At the front of a fire nozzle, this piece guides 600 L/min at 7 bar round a fixed baffle so that the water leaves as a sheet on a 110 degree cone. Counted forward from the barrel's end face, that cone reaches 70 mm in diameter at 17 mm, where a sliding sleeve of 70 mm bore takes it up, and the baffle's edge, 32 mm across on a 14 mm stem, lies at 6.9 mm; inside the barrel, an M58 x 1.5 thread runs from 4 to 19 mm deep, and a spider of 56 mm that carries the stem must be clamped with its front face 24 mm deep, ahead of a 46 mm bore. The water may be gritty, the piece comes out for cleaning, and 25 a year are needed.

The ring between cone and baffle must be the tightest place, because it meters the water. With the cone as given, the gap is 2.6 mm and the ring 274 mm2. The throat is 26 mm, which leaves 377 mm2 round the stem, so the flow still speeds up to the ring.

Behind the throat the bore narrows evenly from 46 mm, without a step where grit could gather. In front it opens at 55 degrees a side, exactly on the cone that the sleeve continues.

The inner end presses on the spider. The head stays 0.5 mm off the barrel's end, so the thread's force goes into clamping the spider and not into the head. The head is 67 mm across, clear of the sleeve, and has two 5 mm holes for a hook spanner.

It is turned from 6061-T6 and hard anodised, 25 µm, against the grit.

CAD program (CadQuery, mm):

```python
"""Nozzle orifice. Z points forward along the jet, and the barrel's end face lies at z = 277 (BARREL_TO)."""

import math
import cadquery as cq

NOZZLE_BORE = 46
BARREL_TO = 277
SPIDER_AT = 247
SPIDER_T = 6
FOG = 55
THROAT_D = 26
THROAT_AT = 278.6
ORIFICE_TO = 292


def sin(degrees):
    return math.sin(math.radians(degrees))


def cos(degrees):
    return math.cos(math.radians(degrees))


def tan(degrees):
    return math.tan(math.radians(degrees))


def circle_of(pcd, count, first=0):
    return [(pcd / 2 * cos(first + 360 * k / count), pcd / 2 * sin(first + 360 * k / count)) for k in range(count)]


def rim_planes(count, r, z):
    """Planes that face inward from a rim, for radial holes such as a hook spanner's."""
    return [cq.Plane(origin=(x, y, z), xDir=(0, 0, 1), normal=(-x, -y, 0)) for x, y in circle_of(2 * r, count, 45)]


ORIFICE_HOLES = rim_planes(2, 33.5, BARREL_TO + 6)
ORIFICE_THREAD = (BARREL_TO - 17, BARREL_TO - 4)
SPIDER_TO = SPIDER_AT + SPIDER_T


def on_fog(z):
    """The cone along which the sheet of water leaves: this piece and the sleeve lie on it while the sleeve is back."""
    return THROAT_D / 2 + (z - THROAT_AT) * tan(FOG), z


start = ORIFICE_THREAD[0]
orifice = (
    cq.Workplane("XZ")
    .polyline([
        (NOZZLE_BORE / 2, SPIDER_TO),
        (28 - 0.5, SPIDER_TO),
        (28, SPIDER_TO + 0.5),
        (28, start - 1),
        (29, start),
        (29, BARREL_TO + 0.5),
        (33.5, BARREL_TO + 0.5),
        (33.5, ORIFICE_TO - 0.5),
        (33.5 - 0.5, ORIFICE_TO),
        on_fog(ORIFICE_TO),
        on_fog(THROAT_AT),
        (THROAT_D / 2, THROAT_AT - 4),
    ])
    .close()
    .revolve(360, (0, 0, 0), (0, 1, 0))
)
for rim in ORIFICE_HOLES:
    orifice = orifice.cut(cq.Workplane(rim).circle(5 / 2).extrude(5))

result = orifice
```
